Lowest guide body of a probe positioner. Sizes in mm; positions as x/y from the centre of its top face, x forward.

- A slide 38.1 × 18 runs 0.35 above it, 5.8 back and 6.1 forward. Its 2 mm stop pin hangs 4 deep at 9.5/5, its spring pin 5.5 deep at 16.3/0.
- Return spring: 4.5 across, axis 2.7 down, 8 N, to a fixed pin at −16.3/0.
- Two gibs: M2.5 screws at ±11.4/±15; 2 mm pins, 3 deep, at ±16/±14. Those at y 14 are set inward with 40 N each.
- Ball-cage tabs, 1.3 deep at −10/±9.5, move ±3.4.
- Rear: drive block on an M2.5 screw (y 7, 4.15 down) and 2 mm pin (y 10.7, 5.95 down).
- Below: steel plates, M2.5 threads at ±15/±22. A slide in front reaches 12.5 down at its pin's stop and must clear them.
- 80 g at most; 15–35 °C; 500 a year.

One body has to guide, stop and spring a slide, yet stay light. It is milled from 6061-T6 and anodised. Its 20 cm³ or so weigh 55 g; in steel they would weigh 160 g.

The upper part is 38.1 mm square. A foot widens it to 50.8 mm, so that the plate screws sink into ledges outside the gibs. The height of 12.7 mm leaves 0.2 mm between the front slide at its lowest and the plate.

A slot 6 mm wide and 5.2 mm deep takes the spring. A channel 6.4 mm deep gives the moving spring pin 0.9 mm below its end. A notch 13.9 mm long stops the other pin after 5.8 mm back.

The gib pins stand in 3 mm wells. On one side they bear on the wells' outer walls, with 40 N a pin. On the other, set screws through the side face push them inward.

The part in FreeCAD (millimetres):

```python
"""X base."""

import FreeCAD as App
import Part
from FreeCAD import Vector

M2_5 = 2.5
PITCH = 0.45
CLEAR_D, SEAT_D, SEAT_H = 2.9, 4.8, 2.7  # ISO 4762 M2.5
THREAD_H, CORE_H = 5.6, 7  # tapped, drilled
PIN_D = 2
PEG_DEPTH = 3.2
STAGE = 38.1
HALF = STAGE / 2
STROKE, OVERRUN = 5.8, 0.3  # each way from the middle, and the slide's room beyond its screw's stop
RACE_T, RUN_GAP, GIB_W, SLIDE_W = 6, 0.35, 9, 18
CAGE_GAP = HALF - GIB_W - SLIDE_W / 2
ROW_Y, ROW_Z = (SLIDE_W + CAGE_GAP) / 2, RUN_GAP + RACE_T / 2
GIB_SCREW_X = 11.4
GIB_SCREW_Y = 15
GIB_PIN_X, GIB_PIN_Y, WELL_D, WELL_H = 16, 14, 3, 3.5  # a gib's pins stand in wells in the bed; the fixed gib's bear on the outer wall
GIB_TAKE_UP = 0.2
PRELOAD_Z = -2
TAB_X = -10
TAB_W = 3
CAGE_RUN = 3.4
TAB_SLOT_L, TAB_SLOT_W, TAB_SLOT_H = TAB_W + 2 * CAGE_RUN + 0.1, 2, 1.8
CHANNEL_W = 8
CHANNEL_END = -10
CHANNEL_H, SPRING_SLOT_W, SPRING_SLOT_H = 6.4, 6, 5.2
HOOK_X = 16.3
STOP_X = 9.5
NOTCH_W = 7
NOTCH_H = 4.5
NOTCH_R = 1.6
NOTCH_X, NOTCH_L = STOP_X + OVERRUN / 2, 2 * STROKE + OVERRUN + PIN_D
BASE_W = 50.8
SOLE_SCREWS = [(x, y) for x in (-15, 15) for y in (-22, 22)]
X_BASE_H, FOOT_H, FOOT_R, DECK_T = 12.7, 9.2, 4.5, 9.5
PINCH = 7.5
MOUNT_Y = 7  # the drive block's one screw sits to this side of the middle
BLOCK_SCREW, BLOCK_PIN = (-PINCH, MOUNT_Y), (-9.3, 10.7)  # the pin keeps it from turning

SIDES = (1, -1)
X_SET = 1  # the side of the bed on which a key reaches the preload screws
GIB_SCREWS = [(i * GIB_SCREW_X, j * GIB_SCREW_Y) for j in SIDES for i in SIDES]
DOWN = Vector(0, 0, -1)


def hole(at, d, depth, direction=DOWN):
    return Part.makeCylinder(d / 2, depth, at, direction)


def tapped(at, direction=DOWN, depth=CORE_H, thread=THREAD_H):
    return [hole(at, M2_5 - PITCH, depth, direction), hole(at, M2_5, thread, direction)]


def counterbored(at, thickness, grip):
    return [hole(at, CLEAR_D, thickness), hole(at, SEAT_D, thickness - grip)]


def bed_holes(side):
    """For the gib screws, the spring's anchor, the gibs' pins and, on this side, the preload screws."""
    ends = [s * GIB_PIN_X for s in SIDES]
    room = (WELL_D - PIN_D) / 2
    holes = []
    for x, y in GIB_SCREWS:
        holes += tapped(Vector(x, y, 0))
    holes.append(hole(Vector(-HOOK_X, 0, -SPRING_SLOT_H), PIN_D, DECK_T - SPRING_SLOT_H))
    for y in (room - GIB_PIN_Y, GIB_PIN_Y + room - GIB_TAKE_UP):
        for x in ends:
            holes.append(hole(Vector(x, side * y, 0), WELL_D, WELL_H))
    for x in ends:
        holes += tapped(Vector(x, side * HALF, PRELOAD_Z), Vector(0, -side, 0),
                        HALF - GIB_PIN_Y + 0.5, HALF - GIB_PIN_Y - 0.3)
    return holes


def mount_holes(screw, pin):
    """Where a screw block stands."""
    inward = Vector(1, 0, 0)
    return tapped(Vector(-HALF, screw[1], ROW_Z + screw[0]), inward) + [
        hole(Vector(-HALF, pin[1], ROW_Z + pin[0]), PIN_D, PEG_DEPTH, inward)]


def rounded_box(length, width, height, radius, x, y, z):
    """Centred on x and y, standing on z, with its upright edges rounded."""
    box = Part.makeBox(length, width, height, Vector(x - length / 2, y - width / 2, z))
    return box.makeFillet(radius, [e for e in box.Edges if e.BoundBox.ZLength > height / 2])


def tab_slot(x, y):
    r = TAB_SLOT_W / 2
    a = TAB_SLOT_L / 2 - r
    z = -TAB_SLOT_H
    wire = Part.Wire([
        Part.LineSegment(Vector(x - a, y - r, z), Vector(x + a, y - r, z)).toShape(),
        Part.Arc(Vector(x + a, y - r, z), Vector(x + a + r, y, z), Vector(x + a, y + r, z)).toShape(),
        Part.LineSegment(Vector(x + a, y + r, z), Vector(x - a, y + r, z)).toShape(),
        Part.Arc(Vector(x - a, y + r, z), Vector(x - a - r, y, z), Vector(x - a, y - r, z)).toShape(),
    ])
    return Part.Face(wire).extrude(Vector(0, 0, TAB_SLOT_H))


def bed_cuts(channel_h):
    """Spring channel, stop notch and cage slots under a slide."""
    r = CHANNEL_W / 2
    spring_slot = Part.makeBox(STAGE, SPRING_SLOT_W, SPRING_SLOT_H,
                               Vector(-HALF, -SPRING_SLOT_W / 2, -SPRING_SLOT_H))
    x, z = CHANNEL_END, r - channel_h
    profile = Part.Wire([
        Part.LineSegment(Vector(x, -r, 0), Vector(x, -r, z)).toShape(),
        Part.Arc(Vector(x, -r, z), Vector(x, 0, -channel_h), Vector(x, r, z)).toShape(),
        Part.LineSegment(Vector(x, r, z), Vector(x, r, 0)).toShape(),
        Part.LineSegment(Vector(x, r, 0), Vector(x, -r, 0)).toShape(),
    ])
    channel = Part.Face(profile).extrude(Vector(HALF - CHANNEL_END, 0, 0))
    end = Vector(x, 0, z)
    notch = rounded_box(NOTCH_L, NOTCH_W, NOTCH_H, NOTCH_R, NOTCH_X, NOTCH_W / 2, -NOTCH_H)
    return [spring_slot, channel, Part.makeCylinder(r, channel_h, end), Part.makeSphere(r, end),
            notch, tab_slot(TAB_X, ROW_Y), tab_slot(TAB_X, -ROW_Y)]


foot = rounded_box(STAGE, BASE_W, FOOT_H, FOOT_R, 0, 0, -X_BASE_H)
block = Part.makeBox(STAGE, STAGE, X_BASE_H, Vector(-HALF, -HALF, -X_BASE_H))
base = foot.fuse(block).removeSplitter()

cuts = bed_cuts(CHANNEL_H) + bed_holes(X_SET) + mount_holes(BLOCK_SCREW, BLOCK_PIN)
for x, y in SOLE_SCREWS:
    cuts += counterbored(Vector(x, y, FOOT_H - X_BASE_H), FOOT_H, FOOT_H - SEAT_H)
for tool in cuts:
    base = base.cut(tool)

result = base.removeSplitter()
Part.show(result)
```
